- Fixes a spray nozzle's hanging rod under a drone's motor.
- Datum: the flat underside of the motor mount, on the rotor axis.
- Two M3 cap screws come from below at 10.5 mm either side of the axis. Their heads are 5.5 mm across.
- The rod is a 12 mm tube, 92 mm long, hanging straight down. A 24 g nozzle on its end reaches 46 mm lower.
- Loads: vibration from the rotor, and knocks from crop tops against the nozzle.
- The hose runs outside, so no liquid passes through.
- Wet with pesticide every day.
- Quantity: 1,800 a year.

A knock on the nozzle tips the rod, so the foot needs a broad face above and a deep socket below. Both are round, which makes it a turned part in 6061-T6, with two holes drilled in a jig and an anodised skin.

The flange is 28 mm across and 2.5 mm thick. The screw heads reach 13.25 mm from the axis, so they bear fully on it.

The boss is 15 mm across because the heads start at 7.75 mm, and that leaves them 0.25 mm to pass. Its bore is 12.1 mm, so the wall is 1.45 mm, and the 0.1 mm of play is for adhesive. The socket is 15 mm deep, which gives about 565 mm² of bond for a nozzle of 24 g. A 3 mm floor stops the rod at the right height.

The part in FreeCAD (millimetres):

```python
"""Rod foot."""

import FreeCAD as App
import Part
from FreeCAD import Vector

CLEAR = {3: 3.4, 4: 4.5, 5: 5.5}
GLUE_PLAY = 0.1
FOOT_SCREW_Y = 10.5
FOOT_D, FOOT_T, FOOT_BOSS, FOOT_L, FOOT_FLOOR = 28, 2.5, 15, 18, 3
ROD_D = 12


def bore(at, along, d, depth):
    """A drilled hole."""
    return Part.makeCylinder(d / 2, depth + 0.5, at - along * 0.5, along)


FOOT_SCREWS = [(0, FOOT_SCREW_Y), (0, -FOOT_SCREW_Y)]
FOOT_BORES = [bore(Vector(x, y, 0), Vector(0, 0, -1), CLEAR[3], FOOT_T + 1.5) for x, y in FOOT_SCREWS]

flange = Part.makeCylinder(FOOT_D / 2, FOOT_T, Vector(0, 0, -FOOT_T))
boss = Part.makeCylinder(FOOT_BOSS / 2, FOOT_L - FOOT_T - 0.4, Vector(0, 0, -FOOT_L + 0.4))
tip = Part.makeCone(FOOT_BOSS / 2 - 0.4, FOOT_BOSS / 2, 0.4, Vector(0, 0, -FOOT_L))
foot = flange.multiFuse([boss, tip]).removeSplitter()

rod_bore = bore(Vector(0, 0, -FOOT_L), Vector(0, 0, 1), ROD_D + GLUE_PLAY, FOOT_L - FOOT_FLOOR)
foot = foot.cut([rod_bore, *FOOT_BORES])

result = foot
Part.show(result)
```
